The motor hangs from the gear case by this end shield, which also holds the rotor's front bearing and keeps gear grease out of the windings. Datum: centre of the frame's front face, z toward the fan.

- Gear case: face at z = −9, bore 40. M5 screws arrive at x −14 and 7, y ±25, and reach 8.5 mm in. An O-ring, 37.5 × 1.5, seals the bore.
- Frame: bore 95, 108 over the flats. M4 tie bolts on a 111 circle at 45° end at z = −6.
- Bearing 35 × 11, front side at z = 0. A plate with M4 screws at x = ±22.5 clamps its outer ring.
- Lip seal 30 × 7, z −10 to −3.
- A shaft circlip, 18.7 across, is fitted from the gear side.
- Windings begin at z = 15.

Pinion thrust reaches 360 N either way at starting. 6,000 a year.

Rotor and pinion run true only if nose, bearing seat and frame spigot share one axis. So the A380 die casting is turned on all three after coating. The nose is 39.96 mm and the spigot 94.96, each with 0.04 mm of play; the spigot enters 3 mm.

Thrust reverses, so the bearing must be held both ways. It rests on a shoulder with a 27 mm hole, which lets the circlip through. The hub ends at z = 10.8, so the 11 mm ring stands 0.2 mm proud and the plate bears on the ring first.

The O-ring groove has a 37.6 mm root. That leaves 1.2 mm for 1.5 mm cord, a 20% squeeze.

The M5 threads are 11 mm deep and end blind in bosses that stop at z = 7.5, clear of the windings, so grease cannot follow the screws into the motor. The flange is 6 mm thick and takes the tie-bolt threads; the web behind the gear case face is 4 mm.

The model, in build123d:

```python
"""Front shield."""

from math import cos, radians, sin, tan
from build123d import *

STOCK = 0.5
SKIM = 0.3
CORE_DRAFT = 2.5
BREAK = 0.5
LEAD_IN = 1
LEAD_ANGLE = 30
BEARINGS = {"6008": (40, 68, 15), "6200": (10, 30, 9), "6201-2RS": (12, 32, 10), "6202-2RS": (15, 35, 11)}
OUT_BRG, LAY_BRG, REAR_BRG, FRONT_BRG = BEARINGS.values()
IN_SEAL = (15, 30, 7)
FRONT = 36
HALF = 50.8
CASE_END = 107
WALL = 3.5
RIB_Y = 25
PAD_D = 9
SHIELD_PITCH, NOSE_D, THREAD_DEPTH = 21, 40, 11
SHIELD_SCREWS = [(x - 14, y) for x in (0, SHIELD_PITCH) for y in (-RIB_Y, RIB_Y)]
FRAME_X = 116
FLATS = 108
CORNER_FLATS = 124
TUBE_D = 101
STATOR_D = 95
TIE_CIRCLE = 111
FLANGE_T = 6
SPIGOT_H = 3
SPIGOT_PLAY = 0.04
SHIELD_SEAT = CASE_END - FRAME_X
NOSE_END, SHIELD_WEB, SHIELD_BOSS = SHIELD_SEAT - 6, SHIELD_SEAT + 4, 7.5
FRONT_BRG_Z, SEAL_Z, SHOULDER_D = 0, -10, 27
PLATE_Z = FRONT_BRG_Z + FRONT_BRG[2]
PLATE_SCREWS = [(-22.5, 0), (22.5, 0)]
FRONT_HUB = PLATE_Z - 0.2  # the outer ring stands proud, so that the plate clamps it
O_GROOVE = (37.6, 2.15, SHIELD_SEAT - 4)
FLIP = Rot(180, 0, 0)


def slope(angle):
    return tan(radians(angle))


def polar(r, angle):
    return r * cos(radians(angle)), r * sin(radians(angle))


TIE_BOLTS = [polar(TIE_CIRCLE / 2, a) for a in range(45, 360, 90)]


def turned(profile):
    with BuildPart() as part:
        with BuildSketch(Plane.XZ):
            Polygon(*profile, align=None)
        revolve(axis=Axis.Z)
    return part.part


def ring(bore, d, z0, z1):
    return turned([(bore / 2, z0), (d / 2, z0), (d / 2, z1), (bore / 2, z1)])


def seat_profile(d, mouth, floor):
    """A bore for a bearing or seal, with its lead-in."""
    return [(d / 2 + LEAD_IN * slope(LEAD_ANGLE), mouth), (d / 2, mouth + (LEAD_IN if floor > mouth else -LEAD_IN)), (d / 2, floor)]


def seat_bore(d, mouth, floor):
    return blank(seat_profile(d, mouth, floor))


def drafted(d, tip, root, angle=CORE_DRAFT, radius=0):
    """A cast boss or core pin, d across at its tip."""
    with BuildPart() as part:
        add(turned([(0, tip), (d / 2, tip), (d / 2 + abs(tip - root) * slope(angle), root), (0, root)]))
        if radius:
            fillet(part.edges().filter_by(GeomType.CIRCLE).sort_by(SortBy.RADIUS)[0], radius)
    return part.part


def tapered(outline, root, tip, angle, radius=0):
    """A cast wall or core that has the outline at its root and draft toward its tip."""
    way = (0, 0, 1 if tip > root else -1)
    with BuildPart() as part:
        extrude(Pos(0, 0, root) * outline, abs(tip - root), way)
        draft([f for f in part.faces() if abs(f.normal_at().Z) < 0.5], Plane((0, 0, root), z_dir=way), angle)
        if radius:
            fillet(part.edges().group_by(Axis((0, 0, 0), way))[-1], radius)
    return part.part


def tap_drill(d, depth):
    """Core diameter and drilled depth of a blind ISO coarse thread."""
    pitch = {3: 0.5, 4: 0.7, 5: 0.8, 6: 1}[d]
    return d - pitch, depth + 2 * pitch


def drilled(d, depth):
    return turned([(0, 0), (d / 2, 0), (d / 2, -depth), (0, -depth - d / 2 * slope(31))])


def tapped(d, depth):
    return drilled(*tap_drill(d, depth)) + ring(0, d, -depth, 0.5)


def blank(outline, bore=0):
    z0, z1, r = outline[0][1], outline[-1][1], bore / 2
    return turned(outline + ([(r + BREAK, z1), (r, z1 - BREAK), (r, z0 + BREAK), (r + BREAK, z0)] if bore else [(0, z1), (0, z0)]))


def octagon(flats, corner_flats, radius):
    with BuildSketch() as outline:
        Rectangle(flats, flats)
        Rectangle(corner_flats, corner_flats, rotation=45, mode=Mode.INTERSECT)
        fillet(outline.vertices(), radius)
    return outline.sketch


def front_shield_casting():
    with BuildPart() as shield:
        add(tapered(octagon(FLATS + 0.5, CORNER_FLATS + 1, 2), SKIM, -FLANGE_T, 2))
        for z, across, up in ((-FLANGE_T, 84, 106), (SHIELD_SEAT - SKIM, 2 * FRONT - 1, 2 * HALF - 1)):
            with BuildSketch(Plane.XY.offset(z)) as pedestal:
                Rectangle(across, up)
                chamfer(pedestal.vertices(), (across + up) / 2 - 84)
        loft()
        add(drafted(NOSE_D + 2 * STOCK, NOSE_END - STOCK, SHIELD_SEAT))
        add(drafted(STATOR_D + 2 * STOCK, SPIGOT_H, 0))
        add(drafted(STATOR_D - 2 * WALL, -2.5, SPIGOT_H, 4, 1), mode=Mode.SUBTRACT)
        add(drafted(73, SHIELD_WEB, 0, 30, 1), mode=Mode.SUBTRACT)
        with BuildSketch(mode=Mode.PRIVATE) as pocket:  # cores out the pedestal's corners
            SlotArc(Edge.make_circle(TUBE_D / 2 + 2, start_angle=-6, end_angle=6), 4.2)
        with Locations([Rot(0, 0, side + angle) for side in (-90, 90) for angle in (-31, 31)]):
            add(tapered(pocket.sketch, 2 * STOCK, SHIELD_WEB, 3), mode=Mode.SUBTRACT)
        add(drafted(FRONT_BRG[1] + 8, FRONT_HUB + STOCK, SHIELD_WEB))
        with Locations(SHIELD_SCREWS):
            add(drafted(PAD_D, SHIELD_BOSS, SHIELD_WEB))
            add(drafted(3.2, SHIELD_SEAT + THREAD_DEPTH - 1, SHIELD_SEAT - STOCK), mode=Mode.SUBTRACT)
        with Locations(PLATE_SCREWS):
            add(drafted(8, FRONT_HUB + STOCK, SHIELD_WEB))
            add(drafted(2.5, SHIELD_WEB + WALL, FRONT_HUB + STOCK, 1.5), mode=Mode.SUBTRACT)
        add(drafted(FRONT_BRG[1] - 1.8, FRONT_BRG_Z + STOCK, FRONT_HUB + STOCK, 2), mode=Mode.SUBTRACT)
        add(drafted(IN_SEAL[1] - 1.6, SEAL_Z + IN_SEAL[2] - STOCK, NOSE_END - STOCK), mode=Mode.SUBTRACT)
        add(drafted(SHOULDER_D - 1.4, SHIELD_WEB, FRONT_BRG_Z + 1), mode=Mode.SUBTRACT)
    return shield.part


nose, spigot = (NOSE_D - SPIGOT_PLAY) / 2, (STATOR_D - SPIGOT_PLAY) / 2
with BuildPart() as shield:
    add(front_shield_casting())
    add(blank([(nose - BREAK, NOSE_END), (nose, NOSE_END + BREAK), (nose, SHIELD_SEAT), (FLATS, SHIELD_SEAT), (FLATS, 0), (spigot, 0),
               (spigot, SPIGOT_H - BREAK), (spigot - 1, SPIGOT_H + BREAK), (spigot - 1, FRONT_HUB)]), mode=Mode.INTERSECT)
    Hole(SHOULDER_D / 2)
    add(seat_bore(FRONT_BRG[1], FRONT_HUB, FRONT_BRG_Z), mode=Mode.SUBTRACT)
    add(seat_bore(IN_SEAL[1], NOSE_END, SEAL_Z + IN_SEAL[2]), mode=Mode.SUBTRACT)
    add(ring(O_GROOVE[0], NOSE_D, O_GROOVE[2], O_GROOVE[2] + O_GROOVE[1]), mode=Mode.SUBTRACT)
    with Locations([Pos(*at, SHIELD_SEAT) * FLIP for at in SHIELD_SCREWS]):
        add(tapped(5, THREAD_DEPTH), mode=Mode.SUBTRACT)
    with Locations([(*at, FRONT_HUB) for at in PLATE_SCREWS]):
        add(tapped(4, THREAD_DEPTH), mode=Mode.SUBTRACT)
    with Locations(TIE_BOLTS):
        Hole(2)

result = shield.part
```
